- Carries the left end of a mower head's ground roller and guides it up over lawn edgings.
- Datum: rear of two 9 mm holes in the head's end plate. The other is 215 mm ahead, level. The skid lies on the plate's inner face; the plate is 6 mm thick.
- At a 40 mm cut: roller axis 43 mm behind and 42 mm below the datum, roller radius 30 mm, fixed by an M10 bolt.
- Skid and roller together must also move 11 up and 10 aft (20 mm cut), 11 down and 10 forward (55 mm), and 22 down and 20 forward (70 mm).
- The end plate's lower edge runs from 34 mm below the datum, 22 mm aft, to 14 mm below it, 240 mm ahead. Farther aft it steps up to 16 mm below the datum, from 38 mm aft, and so clears the roller bolt's head.
- A 27 mm tube lies along the plate's outer face. It begins 240 mm ahead of the datum with its axis 10 mm above it, and rises forward by 8 degrees; its end plug stands out 4 mm to the rear.
- Load: 900 N, doubled on bumps, possibly all on this side.
- Grit, stones, wet grass. 60 a year.

The skid needs an upright to bolt on and a sole to slide on, so it is one piece of 5 mm S235, laser-cut and folded. A rib of the same sheet is welded on before powder-coating.

The upright has two rows of four 9 mm holes, stepped by 10 and 11 mm, one for each cut. Bolts sit in the end plate's two holes, and the roller moves along with the skid. With 1,800 N at the roller, 43 mm behind the rear bolt, that bolt carries 1,800 x 258 / 215 = 2.2 kN, little for an M8.

The sole turns outward under the end plate and reaches 26 mm from its inner face. It slopes by 6 degrees, down to the rear, and ends under the roller's axis about 3.5 mm above the ground. An edging therefore slides along it and is handed to the roller near its lowest point, instead of hitting its front.

At the toe the sole turns up to 30 degrees from level. This lip stands outside the end plate, so it can rise past the plate's edge at the lowest cut. It then ends about 4 mm under the tube.

A plain lip is too weak for an edging that meets it: 1,800 N at its middle acts 28 mm from the end of the upright's fold, where only 18 x 5 mm of sole is left, and 1,800 x 28 / 75 mm³ = 670 MPa, against 235 for S235. So a 5 mm rib is welded on top, with a fillet on both sides, along the middle of the lip's width. It begins 30 mm behind that place, is 14 mm high up to there, and tapers to nothing at the lip's end. There it is in line with the load, and brings the stress down to 1,800 x 28 / 396 mm³ = 127 MPa; along an edge it would let the lip twist. If the edging meets the lip's very end, 45 mm out, the stress is 1,800 x 45 / 396 mm³ = 205 MPa; a rib 12 mm high, with 316 mm³, would let it reach 256. At the lowest cut the rib passes about 3.6 mm under the tube's plug, and just clears an 18 mm wide socket on the front bolt's nut, so it can't be much higher.

The part in build123d (millimetres):

```python
"""Left skid, drawn where it sits on the mower at a cut of 40: x runs forward, y to the left from the centre plane, z up from the ground.
The brief's datum, the end plate's rear hole, is at x 770, y 444 (the plate's inner face), z 72."""

import math
from build123d import *

RIGHT, LEFT = SIDES = (-1, 1)  # signs of y; the mower drives toward +x
CLEAR = {3: 3.4, 4: 4.5, 5: 5.5, 6: 6.6, 8: 9, 10: 11, 12: 13}
HEAD_Y = 450
END_T = 6
HEAD_IN = HEAD_Y - END_T
ROLLER_TUBE = (60.3, 3.2)
ROLLER = (727, ROLLER_TUBE[0] / 2)  # meets the ground at a cut of 40
SKID_HEEL, SKID_TOE, SKID_SLOPE, SKID_TOP, SKID_T, SKID_W = (721, 8.5), 1000, 6, 106, 5, 26
SKID_BOLTS, SKID_STEP, SKID_SETTINGS = ((770, 72), (985, 72)), (-10, 11), (1, 0, -1, -2)  # skids and roller move by so many steps for cuts of 20, 40, 55 and 70
SKID_RIB = (30, 14)  # under the lip's load: begins so far behind the end of the upright's fold; its height up to there


def across(x, y, z, way=RIGHT, turn=0):
    """A place whose z runs across the mower toward that side, and whose x is turned up from forward by turn."""
    a = math.radians(turn)
    return Location(Plane((x, y, z), x_dir=(math.cos(a), 0, math.sin(a)), z_dir=(0, way, 0)))


def polar(r, angle, centre=(0, 0)):
    return centre[0] + r * math.cos(math.radians(angle)), centre[1] + r * math.sin(math.radians(angle))


def folded(facets, t, radius, inside):
    """Folded sheet. The facets are its plane faces, corner by corner; each later one shares an edge with an earlier one,
    and that edge becomes a bend of this inner radius. The thickness grows away from the point inside."""
    rims = lambda f: list(zip(f, f[1:] + f[:1]))
    normal = lambda f: sum((a.cross(b) for a, b in rims(f)), Vector()).normalized()
    facets, bends = [[Vector(p) for p in f] for f in facets], []
    if normal(facets[0]).dot(facets[0][0] - Vector(inside)) < 0:
        facets[0].reverse()
    for j, child in enumerate(facets[1:], 1):
        i, a, b = next((i, a, b) for i in range(j) for a, b in rims(facets[i]) if a in child and b in child)
        if (a, b) in rims(child):
            child.reverse()
        bends.append((i, rims(facets[i]).index((a, b)), j, rims(child).index((b, a))))
    setback, arcs = {}, []
    for i, m, j, n in bends:
        a, b = rims(facets[i])[m]
        angle = normal(facets[i]).get_angle(normal(facets[j]))
        convex = normal(facets[i]).cross(normal(facets[j])).dot(b - a) > 0
        setback[i, m] = setback[j, n] = (radius if convex else radius + t) * math.tan(math.radians(angle / 2))
        arcs.append((angle, convex))
    solids, ends = [], {}
    for i, f in enumerate(facets):
        ways = [(b - a).normalized() for a, b in rims(f)]
        points = []
        for k, p in enumerate(f):
            (u, s), (v, w) = ((ways[e], normal(f).cross(ways[e]) * setback.get((i, e % len(f)), 0)) for e in (k - 1, k))
            skew = u.cross(v).dot(normal(f))
            points.append(p + s + u * ((w - s).cross(v).dot(normal(f)) / skew))
        ends.update({(i, k): rim for k, rim in enumerate(rims(points))})
        solids.append(Solid.extrude(Face(Wire.make_polygon(points)), normal(f) * t))
    for (i, m, j, n), (angle, convex) in zip(bends, arcs):
        (a, b), up = ends[i, m], normal(facets[i])
        way = (b - a).normalized()
        a, b = a + way * max((ends[j, n][1] - a).dot(way), 0), b + way * min((ends[j, n][0] - b).dot(way), 0)
        axis = Axis(a - up * radius, way) if convex else Axis(a + up * (radius + t), -way)
        solids.append(Solid.revolve(Face(Wire.make_polygon([a, b, b + up * t, a + up * t])), angle, axis))
    return solids[0].fuse(*solids[1:])


def at_y(point, y):
    return point[0], y, point[1]


def make_right_skid():
    """Carries the roller inside the end plate. Its sole is turned out, and ramps down to the roller so that it climbs an edging."""
    heel, root, outer = SKID_HEEL, -HEAD_IN, -HEAD_IN - SKID_W
    toe, knee = ((x, heel[1] + (x - heel[0]) * math.tan(math.radians(SKID_SLOPE))) for x in (SKID_TOE, SKID_TOE + 12))
    tip, fold = polar(34, 30, knee), [at_y(knee, root - 8), at_y(knee, outer)]
    back, height = SKID_RIB
    rear = (toe[0] - back, toe[1] - back * math.tan(math.radians(SKID_SLOPE)))
    rib = [(x, z - 0.5) for x, z in (rear, knee, tip)] + [(x, z + height) for x, z in (toe, rear)]  # its root sinks into the sheet, as the weld does
    upright = [heel, toe, (SKID_TOE + 10, 66), (SKID_TOE - 24, SKID_TOP), (738, SKID_TOP), (709, 38), (709, 24)]
    with BuildPart() as skid:
        add(folded([[at_y(heel, root), at_y(toe, root), at_y(toe, root - 8), *fold, at_y(heel, outer)], [at_y(p, root) for p in upright],
                    [*fold, at_y(tip, outer), at_y(tip, root - 8)]], SKID_T, SKID_T, (heel[0], outer, 1000)))
        with BuildSketch(Plane.XZ.offset(-(root - 8 + outer) / 2)):  # welded on along the middle of the lip's width
            Polygon(*rib, align=None)
        extrude(amount=SKID_T / 2, both=True)
        with Locations(*[across(x - k * SKID_STEP[0], root, z - k * SKID_STEP[1]) for x, z in SKID_BOLTS for k in SKID_SETTINGS]):
            Hole(CLEAR[8] / 2, SKID_T)
        with Locations(across(*at_y(ROLLER, root))):
            Hole(CLEAR[10] / 2, SKID_T)
    return skid.part


with BuildPart() as skid:
    add(mirror(make_right_skid(), Plane.XZ, mode=Mode.PRIVATE))

result = skid.part
```
